- Two hardened shafts meet end to end behind a ball bearing. This part must pass 58 mN m between them, both ways, without play.
- Datum: the bearing's rear face.
- Each shaft is 1.5 mm with a flat 0.55 mm from its axis. The first reaches 1.5 mm back from the datum. The second comes from a gearhead and ends 1.75 mm from the datum.
- The gearhead's fixed face is 3.45 mm from the datum.
- The part also holds the bearing's inner ring, 3.1 mm outside, in place. It must not touch the outer ring, 4.9 mm inside.
- A fixed tube round it has a 5.0 mm bore.
- Speed 30 rpm; 30 pieces a year; no access after assembly.

There is no room for screws and no access later, so the flats drive and adhesive takes out the play. One D-shaped bore runs right through, 1.52 mm across with its flat at 0.56 mm. That leaves 0.01 mm round each shaft for the adhesive and lines up the two flats.

The outside is 3.0 mm. It lands within the 3.1 mm inner ring, well clear of the outer one, and leaves a wall of 0.74 mm. At 3.35 mm long, the part stays 0.1 mm off the gearhead's face. It covers 1.5 mm of one shaft and 1.6 mm of the other.

Countersinks of 1.7 mm and 120° at both ends guide the shafts in. The part is turned, broached through and hardened, in stainless 420, so that the reversing torque doesn't dent the bore's flat against the hard shafts.

The part in build123d (millimetres):

```python
"""Shaft coupling. Hardened like both shafts, whose flats drive it. Bonded on them, and against the bearing's rear face, it passes the torque without play.

The bearing's rear face is at z = 3.35; z = 0 is the part's end toward the gearhead.
"""

from build123d import *

BOND_GAP = 0.02  # round the shaft, for retaining compound
MOUTH_D, MOUTH_ANGLE = 1.7, 120  # a D bore's lead-in
SHAFT_D = 1.5
SHAFT_FLAT = 0.55  # axis to the driving flat
COUPLING_D, COUPLING_L = 3, 3.35


def d_bore_outline():
    with BuildSketch() as bore:  # a D for the shaft's flat
        Circle((SHAFT_D + BOND_GAP) / 2)
        with Locations((0, SHAFT_FLAT + BOND_GAP / 2)):
            Rectangle(SHAFT_D, SHAFT_D, align=(Align.CENTER, Align.MIN), mode=Mode.SUBTRACT)
    return bore.sketch


with BuildPart() as coupling:
    with BuildSketch():
        Circle(COUPLING_D / 2)
        add(d_bore_outline(), mode=Mode.SUBTRACT)
    extrude(amount=COUPLING_L)
    with Locations(Plane.XY.offset(COUPLING_L), -Plane.XY):
        CounterSinkHole(SHAFT_FLAT / 2, MOUTH_D / 2, counter_sink_angle=MOUTH_ANGLE)

result = coupling.part
```
